In a crossed roller bearing, neighbouring rollers would rub against each other. We need a small piece to go between each two.

The bearing has 36 steel rollers, 9 mm across and 8.8 long, on a 119 mm circle. They lean 45 degrees inward and outward in turn, so the axes of neighbours cross almost at right angles. Measured along the shortest line between two axes, the centres are 10.33 mm apart, which leaves 1.33 mm between the rollers. The channel they run in is 9 mm square.

The piece travels with the rollers at up to 35 rpm, in grease, and only carries the push of one roller on the next. All 36 must go in with the rollers and leave some slack in the full race. That makes 72,000 a year.

At 72,000 a year a moulded piece is the obvious choice, and acetal slides well on steel in grease.

The body is a cylinder 7 mm across and 3.6 long, lying along the rollers' path. It is 2 mm narrower than the 9 mm channel. Each end has a saddle for its roller, and the two saddles cross at right angles as the rollers do. Their radius is 4.6 mm against the roller's 4.5, so the roller sits in freely and grease gets between.

The web between the saddles is 1.3 mm at its thinnest. With 1.332 mm available, the full race keeps 36 x 0.032, or about 1.2 mm, of slack.

Each saddle opens toward its own end, so a two-part mould, split through the web, needs no slides. The gate is at the rim, away from the running faces.

The part in OpenSCAD (millimetres):

```openscad
// Separator.

$fn = 96;

roller_d = 9;
separator_d = 7;
separator_l = 3.6;
separator_web = 1.3;  // rollers and webs fill the race to 1.2 in all
saddle_r = roller_d / 2 + 0.1;

module saddle() {
    cylinder(r = saddle_r, h = 2 * separator_d, center = true);
}

module separator() {
    difference() {
        cylinder(d = separator_d, h = separator_l, center = true);

        // a saddle for each roller, one across the other
        translate([0, 0, saddle_r + separator_web / 2])
            rotate([0, 90, 0])
                saddle();
        translate([0, 0, -(saddle_r + separator_web / 2)])
            rotate([90, 0, 0])
                saddle();
    }
}

separator();
```
